A servo rotor of 6 kg runs at 2,000 rpm and must be balanced to G2.5. A disc at each end of its magnet core takes the correction weights and keeps the core in place.
- Shaft seat 36.08 mm; the disc must stay tight up to 120 °C with nothing else to hold it.
- The core is 63 mm across, the magnets on it 78 mm. The disc lies 0.15 mm from their ends and must not short their flux.
- It passes through a stator bore of 80 mm.
- The two discs together correct about 120 g mm, in any direction, with 4 mm steel pins.
- 6,000 a year.

Steel would lead flux from magnet to magnet across their ends, so the disc is aluminium, 6061-T6, turned from bar.

Its 36 mm bore is 0.08 mm smaller than the shaft. Heated to 180 °C it opens by about 0.14 mm and drops on. At 120 °C the aluminium outgrows the steel by 0.04 mm, so about half the grip remains. The stretch costs at most 0.08 / 36 x 69,000 = 153 MPa at the bore, below yield.

At 76 mm it covers nearly the whole end of the magnets and still passes the stator with 2 mm all round. Twelve 4 mm holes lie on a 54 mm circle. A steel pin through the 6 mm thickness weighs 0.59 g and corrects 16 g mm; six neighbouring pins correct 62, so two discs reach the 120 asked for.

The model, in FreeCAD:

```python
"""Balance disc. Its holes take the pins with which each rotor is balanced to G2.5, up to 120 g mm in the two discs."""

import math

import FreeCAD as App
import Part
from FreeCAD import Vector

LEAD = 0.5  # lead-in chamfer
CORE_BORE = 36
DISC_D, DISC_T, WEIGHT_CIRCLE, WEIGHT_D, WEIGHT_HOLES = 76, 6, 54, 4, 12


def half_section(points):
    """Corners (radius, z) of a round piece, to revolve about Z."""
    corners = [Vector(r, 0, z) for r, z in points]
    return Part.Face(Part.makePolygon(corners + corners[:1]))


def ring_section(bore, outside, z0, z1, edge):
    a, b = bore / 2, outside / 2
    return half_section([(a + edge, z0), (b - edge, z0), (b, z0 + edge), (b, z1 - edge), (b - edge, z1), (a + edge, z1), (a, z1 - edge), (a, z0 + edge)])


disc = ring_section(CORE_BORE, DISC_D, 0, DISC_T, LEAD).revolve(Vector(0, 0, 0), Vector(0, 0, 1), 360)

holes = []
for i in range(WEIGHT_HOLES):
    angle = 2 * math.pi * i / WEIGHT_HOLES
    centre = Vector(WEIGHT_CIRCLE / 2 * math.cos(angle), WEIGHT_CIRCLE / 2 * math.sin(angle), -1)
    holes.append(Part.makeCylinder(WEIGHT_D / 2, DISC_T + 2, centre))

result = disc.cut(holes)
Part.show(result)
```
